In the head of a truck's steering handle, a 12 mm steel bar carries both hand grips. Join it to the handle's spine.

Heights run up the spine from the arm's end; widths from its middle. The spine is 8 mm thick and 48 wide, ends 238 up, and has M6 threads at ±15, 190 and 226 up. The bar crosses in the spine's mid-plane with its centre 249 up, and is straight for 78 to each side. The middle of each grip is 139 out.

The two hands together pull with up to 300 N, in any direction. When the handle is lowered, a person of 80 kg may lean on the grips, which is 785 N. Plastic shells leave ±47 of width, and push buttons begin 9 mm behind the spine's back face. They are 14 across there, and sit in the middle at 228 up and at ±28, 208 up. A closed cover has to slide over the bare spine after painting, so bar and grips must go on later. 200 trucks a year.

The bar can't be welded to the spine, because the cover must pass first. So it is welded to a plate of its own, which four M6 screws hold against the spine's back.

The plate is 48 wide on the spine and flares to 84 at the top. The bar's free length then starts at 42 instead of 24, and the lever to the middle of a grip falls from 115 to 97. It also stays 5 inside the shells. The screws have button heads, 3.3 high, which reach 9.3 behind the spine but pass the nearest push button 2.9 to its side.

Its top edge ends 244.6 up, where the 12 mm bar crosses the plane of the spine's back face. Bar and plate touch along the whole 84, with a natural groove for the weld.

The bar lies 23 above the upper screws: at most 785 N × 23 = 18 N m. In 6 mm plate, about 58 wide net of the holes, that is 52 MPa, and S355 yields at 355. The plate is laser cut from S355, like the bar, and the 6.6 mm holes need no further work.

The model, in build123d:

```python
"""Grip plate."""

import math
from build123d import *

THROTTLE_Z = 248
GRIP_DROOP = 16
GRIP_BAR_D = 12
GRIP_KNEE = 4
SPINE_X, GRIP_PLATE_T, GRIP_SCREWS = 24, 6, [(x, y) for x in (-15, 15) for y in (190, 226)]
GRIP_BAR_Z = THROTTLE_Z + GRIP_KNEE * math.sin(math.radians(GRIP_DROOP))
SPINE_T = 8
CLEAR = {3: 3.4, 4: 4.5, 5: 5.5, 6: 6.6, 8: 9, 10: 11, 12: 13.5, 16: 17.5}
CUT = Mode.SUBTRACT


def corners(points, closed=True):
    """Lines through the points; a third number rounds that corner."""
    spots, edges, ends = [Vector(*p[:2]) for p in points], [], []
    for k, spot in enumerate(spots):
        if len(points[k]) < 3 or not points[k][2]:
            ends.append((spot, spot, None))
            continue
        come, go = (spot - spots[k - 1]).normalized(), (spots[(k + 1) % len(spots)] - spot).normalized()
        reach = points[k][2] * math.tan(math.radians(come.get_angle(go)) / 2)
        ends.append((spot - come * reach, spot + go * reach, come))
    for k, (start, end, way) in enumerate(ends):
        if way is not None:
            edges.append(Edge.make_tangent_arc(start, way, end))
        if (closed or k + 1 < len(ends)) and (ends[(k + 1) % len(ends)][0] - end).length > 1e-6:
            edges.append(Edge.make_line(end, ends[(k + 1) % len(ends)][0]))
    return edges


def outline(points):
    return Face(Wire(corners(points)))


def mirrored(half):
    """A whole outline from its right half."""
    return [*half, *((-p[0], *p[1:]) for p in reversed(half) if p[0])]


def across(axis, at):
    """The sketch plane across an axis: y and z across x, x and z across y, x and y across z."""
    return {"x": Plane.YZ.offset(at), "y": Plane.XZ.offset(-at), "z": Plane.XY.offset(at)}[axis]


def pad(sketch, axis, start, end, mode=Mode.ADD):
    extrude(across(axis, start) * sketch, amount=abs(end - start), dir=Vector(*(math.copysign(a == axis, end - start) for a in "xyz")), mode=mode)


def rounds(d, axis, points, start, end, mode=Mode.ADD):
    with Locations(across(axis, (start + end) / 2)):
        with Locations(*points):
            Cylinder(d / 2, abs(end - start), mode=mode)


def holes(d, axis, points, start, end):
    rounds(d, axis, points, start, end, CUT)


top = GRIP_BAR_Z - math.sqrt(GRIP_BAR_D**2 - SPINE_T**2) / 2
with BuildPart() as plate:
    pad(outline(mirrored([(SPINE_X, 180, 6), (SPINE_X, 214, 12), (42, top - 12), (42, top)])), "z", 0, GRIP_PLATE_T)
    holes(CLEAR[6], "z", GRIP_SCREWS, 0, GRIP_PLATE_T)

result = plate.part
```
